A flat air duct in a window cleaning robot runs at up to 5.6 kPa below the room, and its lid must not leak, though both faces are plain mouldings that are opened for repair. The duct's wall is just under 2 mm wide and stands outside a line through (42, -15), (52, -31), (107, -31), (107, 36), (60, 29) and (44, 15), with corner radii of 8, 20, 28, 5, 15 and 8 mm, and the same points turned half round the centre. Fixed stops leave 1.4 mm between the wall's top and the lid, which reaches 3.3 mm outside the line; damp air passes, and 100,000 seals are needed a year.

The pressure is low and the gap is fixed by stops, so a soft closed-cell foam is enough, and it asks little force of the lid. It is die cut from sheet with an adhesive back, which holds it to the lid while the lid is fitted.

The sheet is 2 mm thick. In the 1.4 mm gap it is squeezed by 30 %, which leaves room for warped faces.

The ring is 4 mm wide, from 1 mm inside the line to 3 mm outside it. It so overhangs the wall by about 1 mm on each side, and still seals if it is stuck on a little out of place. It stays within the lid's edge. One closed loop without a joint follows the whole duct, so there is no butt end to leak.

CAD program (CadQuery, mm):

```python
"""Gasket. The lid lies above it, so the adhesive is on the upper face, at z = 2; turned over, the ring would not follow the duct's wall."""

import cadquery as cq

DUCT = [(42, -15, 8), (52, -31, 20), (107, -31, 28), (107, 36, 5), (60, 29, 15), (44, 15, 8)]  # half of the suction duct: x, y, corner radius
GASKET_SPAN = (-1, 3)
GASKET_T = 2


def both_ends(places):
    """The places of one half, and the same turned half round."""
    return [*places, *[(-x, -y, *rest) for x, y, *rest in places]]


def duct(grow):
    """The outline of the suction duct, which is the same when turned half round."""
    corners = both_ends(DUCT)
    points = [c[:2] for c in corners]
    plan = cq.Sketch().polygon([*points, points[0]])
    for x, y, r in corners:
        plan = plan.vertices(cq.selectors.NearestToPointSelector((x, y, 0))).fillet(r).reset()
    return cq.Workplane("XY").add(plan.wires().val()).toPending().offset2D(grow)


gasket = duct(GASKET_SPAN[1]).extrude(GASKET_T).cut(duct(GASKET_SPAN[0]).extrude(GASKET_T))

result = gasket
```
